The wafer lies on this part and is measured through it. It takes wafers of 150, 75, 100 and 125 mm, held at 0.6 bar below atmosphere and lifted off with tweezers. The face must be flat within 0.03 mm and make electrical contact with the wafer's back.

It sits in a plastic insulator, 152.4 mm in diameter, with a recess 140 mm wide and 6.9 mm deep. Datum: the chuck's axis on the recess's floor. The wafer plane lies at z 10 mm.

In the floor, at -30°, are vacuum ports on radii 25, 37.5, 50 and 62.5 mm, each sealed by an O-ring 4 x 1. A selector opens one to four of them, from the inside out. Four M4 screws on radius 44 mm, at 45° and every 90° on, reach 4.7 mm above the floor. A metal sleeve, 6 mm wide, rises 0.5 mm at x 22, y 54 with an M3 screw for the measuring lead, which reaches 5.5 mm above the floor. 60 a year.

The face must conduct, stay flat and not tarnish. Brass cuts cleanly. The disc is turned, drilled and grooved, stress relieved, then lapped and gold plated over nickel.

A 139.8 mm spigot stands on the recess's floor. The 3 mm rim above it, 152.4 mm across, stays 0.1 mm clear of the insulator's edge, so the floor alone supports the disc.

Each port feeds a ring groove 1 mm wide and 0.5 mm deep. Three spurs run outward from each ring and end 8.5 mm beyond its radius. The first zone thus ends at 33.5 mm, inside a 75 mm wafer's edge, and the next two end inside those of 100 and 125 mm. At the spurs' ends, 3.5 mm of land parts the zones. A second flat sets the spurs' length: up to 40 mm long on a 150 mm wafer and 30 mm on a 125 mm one, it lies as near as 72.3 and 60.7 mm to the axis. Spurs that ended 11 mm beyond their ring would reach 73.5 and 61 mm and leak there; these end at 71 and 58.5 mm. The main flat belongs over the tweezer slot, where there is no spur.

An 18 mm slot, 2 mm deep, lets tweezers under wafers of all four sizes. It begins 27 mm from the axis and so reaches about 8 mm under the main flat of a 75 mm wafer; a slot from 39.5 mm would begin 2 mm outside that wafer's edge. The three outer rings stop 1.5 mm short of the slot, and the 25 mm ring runs unbroken, 1.5 mm from its inner end. The O-rings' seats are 0.8 mm deep for a 20% squeeze. No screw hole breaks through the face.

CAD program (build123d, mm):

```python
"""Chuck top. Each ring groove, with its three outward spurs, is a vacuum zone with a port of its own."""

from math import acos, cos, degrees, radians, sin
from build123d import *

UP = (0, 0, 1)
RIGHT = (1, 0, 0)
BACK = (0, 1, 0)
PITCH = {2: 0.4, 2.5: 0.45, 3: 0.5, 4: 0.7, 5: 0.8, 6: 1, 8: 1.25}
MILL_R = 3.5  # inside corners left by a 6 mm cutter


def polar(radius, angle):
    return radius * cos(radians(angle)), radius * sin(radians(angle))


def both(half):
    return -half, half


CHUCK_D = 152.4
CHUCK_RIM = 3
CHUCK_SPIGOT = 140
CHUCK_T = 10
RINGS, GROOVE_W, GROOVE_DEPTH, SPURS = (25, 37.5, 50, 62.5), 1, 0.5, (0, 90, 180)
LAND = 2
SPUR_L = 8  # the spurs end inside a wafer's second flat
TWEEZER_W, TWEEZER_FROM, TWEEZER_DEPTH = 18, 27, 2  # the slot reaches under a 75 mm wafer
CHUCK_SCREWS = [polar(44, a) for a in (45, 135, 225, 315)]
CHUCK_STUD, CONTACT_SLEEVE, CONTACT_SINK = (22, 54), (3.2, 6, 15), 0.5  # the lead's ring is clamped to the chuck top through metal only
SELECTOR_TURN = -30
ZONE_PORTS = [polar(r, SELECTOR_TURN) for r in RINGS]
CUT = Mode.SUBTRACT
ACROSS = {"X": Plane.YZ, "Y": Plane.XZ, "Z": Plane.XY}
ALONG = {"X": Vector(RIGHT), "Y": Vector(BACK), "Z": Vector(UP)}
STANDING = (Align.CENTER, Align.CENTER, Align.MIN)


def sketch_plane(axis, at):
    """Square to the axis; sketched in y, z (X), x, z (Y) or x, y (Z)."""
    return Plane(ALONG[axis] * at, ACROSS[axis].x_dir, ACROSS[axis].z_dir)


def profile(axis, span, corners, mode=Mode.ADD):
    """An outline extruded over a span; a third number rounds that corner."""
    with BuildSketch(sketch_plane(axis, min(span))) as outline:
        Polygon(*[c[:2] for c in corners], align=None)
        for u, v, radius in (c for c in corners if len(c) == 3):
            fillet(outline.vertices().sort_by_distance((u, v, 0))[0], radius)
    extrude(outline.sketch, abs(span[1] - span[0]), dir=ALONG[axis], mode=mode)


def rounded(axis, span, u, v, radius, mode=Mode.ADD):
    profile(axis, span, [(u[0], v[0], radius), (u[1], v[0], radius), (u[1], v[1], radius), (u[0], v[1], radius)], mode)


def pocket(axis, span, u, v, radius=MILL_R):
    rounded(axis, span, u, v, radius, CUT)


def turned(*corners, mode=Mode.ADD):
    """A half section of (diameter, z) corners, revolved about z; a third number rounds that corner."""
    with BuildSketch(Plane.XZ) as section:
        Polygon(*[(c[0] / 2, c[1]) for c in corners], align=None)
        for d, z, radius in (c for c in corners if len(c) == 3):
            fillet(section.vertices().sort_by_distance((d / 2, z, 0))[0], radius)
    revolve(section.sketch, Axis.Z, mode=mode)


def aim(point, way, across=None):
    """A place whose z points that way."""
    return Plane(point, x_dir=across, z_dir=way).location


def drilled(points, way, *steps):
    """Holes that enter at the points and run that way, in (diameter, depth) steps."""
    with Locations(*[aim(p, way) for p in points]):
        for d, depth in steps:
            Cylinder(d / 2, depth, align=STANDING, mode=CUT)


def tapped(points, way, d, depth, through=False):
    drilled(points, way, (d, depth), *([] if through else [(d - PITCH[d], depth + 2 * PITCH[d])]))


def at_z(z, points):
    return [(x, y, z) for x, y in points]


def ring_gap(r):
    """Half the angle over which a ring groove stops short of the tweezer slot."""
    return 90 - degrees(acos((TWEEZER_W / 2 + LAND) / r)) if r > TWEEZER_FROM else 0


rim, floor = CHUCK_T - CHUCK_RIM, CHUCK_T - GROOVE_DEPTH
with BuildPart() as top:
    turned((0, 0), (CHUCK_SPIGOT - 1.2, 0), (CHUCK_SPIGOT - 0.2, 0.5), (CHUCK_SPIGOT - 0.2, rim), (CHUCK_D, rim), (CHUCK_D, CHUCK_T - 0.3), (CHUCK_D - 0.6, CHUCK_T), (0, CHUCK_T))
    with BuildSketch(Plane.XY.offset(floor)):
        for r in reversed(RINGS):
            if ring_gap(r):
                with BuildLine(mode=Mode.PRIVATE):
                    ring = CenterArc((0, 0), r, ring_gap(r) - 90, 360 - 2 * ring_gap(r))
                SlotArc(ring, GROOVE_W)
            else:
                Circle(r + GROOVE_W / 2)
                Circle(r - GROOVE_W / 2, mode=CUT)
        with Locations(*[Rot(0, 0, turn) * Pos(r + SPUR_L / 2, 0) for r in RINGS for turn in SPURS]):
            SlotCenterToCenter(SPUR_L, GROOVE_W)
    extrude(amount=GROOVE_DEPTH, mode=CUT)
    pocket("Z", (CHUCK_T - TWEEZER_DEPTH, CHUCK_T), both(TWEEZER_W / 2), (-CHUCK_D, -TWEEZER_FROM), 2)
    drilled(at_z(0, ZONE_PORTS), UP, (6.2, 0.8), (1.5, 7), (0.8, CHUCK_T))
    tapped(at_z(0, CHUCK_SCREWS), UP, 4, 6)
    tapped(at_z(0, [CHUCK_STUD]), UP, 3, 6.5)
    drilled(at_z(0, [CHUCK_STUD]), UP, (CONTACT_SLEEVE[1] + 0.2, CONTACT_SINK))

result = top.part
```
